This part closes the top of a lifting cage and takes the thrust of its screw, up to 2,200 N either way. From the screw's axis, four 30 mm rods with M10 threads meet its underside at (±140, 0) and (0, ±105) mm. A bearing housing with a 90 mm flange sits on top, its 38 mm snout passing down through the centre; on a 75 mm circle it has four M6 clearance holes at 45° and four M5 screws at 0 and 90°. A 12 mm rod with an M6 thread ends underneath at (150, 60), an M12 screw that trips a switch hangs at (-70, 62), and a cable clip needs an M5 thread in the rear left edge. Forty a year.

Rod ends set the thickness. A 2 mm pilot below and a 10.5 mm counterbore above leave 7.5 mm of metal under each M10 head in a 20 mm plate. Bending is minor: 2,200 N on a 280 mm span is 154 N m, under 15 MPa across the drilled middle.

The outline is an eight-sided shape drawn round the diamond of rods, with one side pushed out to hold the 12 mm rod. A full rectangle would only add weight to be lifted. Corners have a 12 mm radius.

I plasma-cut it oversize from 25 mm 6061 and mill it all over. The pilots are 0.05 mm over the rods, as is the 38.05 mm centre bore over the snout, so rods and screw line up from one part. The M12 thread goes right through, so that the trip screw can be adjusted and locked. The clip's M5 thread enters the slanted edge at half thickness, 15 mm deep.

CAD program (CadQuery, mm):

```python
"""Top plate."""

import cadquery as cq

PLATE_T = 20
ROD_D, PILOT = 30, 2
GUIDE_RODS = ((140, 0), (0, 105), (-140, 0), (0, -105))
SNOUT_D = 38
TOP_OUTLINE = ((185, -10), (165, 80), (10, 140), (-10, 140), (-185, 10), (-185, -10), (-10, -140), (10, -140))
TRIP_AT = (150, 60)
DOG_X = 70
DOG_Y = 62
LOW_DOG = (-DOG_X, DOG_Y)
BOW_HEAD = 125
P_CLIP_THREAD = 15
Z_GEAR = dict(pcd=75)
PITCH = {3: 0.5, 4: 0.7, 5: 0.8, 6: 1, 8: 1.25, 10: 1.5, 12: 1.75}
TAP_DRILL = {3: 2.5, 4: 3.3, 5: 4.2, 6: 5, 8: 6.8, 10: 8.5, 12: 10.2}
CLEAR = {3: 3.4, 4: 4.5, 5: 5.5, 6: 6.6, 8: 9, 10: 11, 12: 13.5}
COUNTERBORE = {5: 9.5, 6: 11, 8: 14, 10: 17.5, 12: 20}
LEAD_IN = 0.5
UP = (0, 0, 1)

PILOT_PLAY = 0.05


def tap(place, m, depth):
    """A blind thread, drilled two pitches deeper."""
    thread = cq.Workplane(place).circle(m / 2).extrude(-depth)
    return thread.union(cq.Workplane(place).circle(TAP_DRILL[m] / 2).extrude(-(depth + 2 * PITCH[m])))


TOP_EDGE = (cq.Vector(*TOP_OUTLINE[4]) - cq.Vector(*TOP_OUTLINE[3])).normalized()
CAGE_CLIP = cq.Plane(
    origin=cq.Vector(*TOP_OUTLINE[3], PLATE_T / 2) + TOP_EDGE * BOW_HEAD,
    xDir=UP,
    normal=TOP_EDGE.cross(cq.Vector(*UP)),
)

plate = cq.Workplane("XY").polyline(TOP_OUTLINE).close().extrude(PLATE_T).edges("|Z").fillet(12)

# Pilots for the guide rods, with their lead-ins
plate = (
    plate.faces("<Z").workplane(origin=(0, 0, 0))
    .pushPoints(GUIDE_RODS).hole(ROD_D + PILOT_PLAY, PILOT)
    .faces("<Z").edges(cq.selectors.RadiusNthSelector(-1)).chamfer(LEAD_IN)
)

plate = (
    plate.faces(">Z").workplane(origin=(0, 0, 0))
    .pushPoints(GUIDE_RODS).cboreHole(CLEAR[10], COUNTERBORE[10], 10 + 0.5)
    .pushPoints([(0, 0)]).cskHole(SNOUT_D + PILOT_PLAY, SNOUT_D + PILOT_PLAY + 2 * LEAD_IN, 90)
    .polarArray(Z_GEAR["pcd"] / 2, 45, 360, 4).hole(CLEAR[6])
    .polarArray(Z_GEAR["pcd"] / 2, 0, 360, 4).hole(5)
    .pushPoints([TRIP_AT]).cboreHole(CLEAR[6], COUNTERBORE[6], 6 + 0.5)
    .pushPoints([LOW_DOG]).hole(12)
)

result = plate.cut(tap(CAGE_CLIP, 5, P_CLIP_THREAD))
```
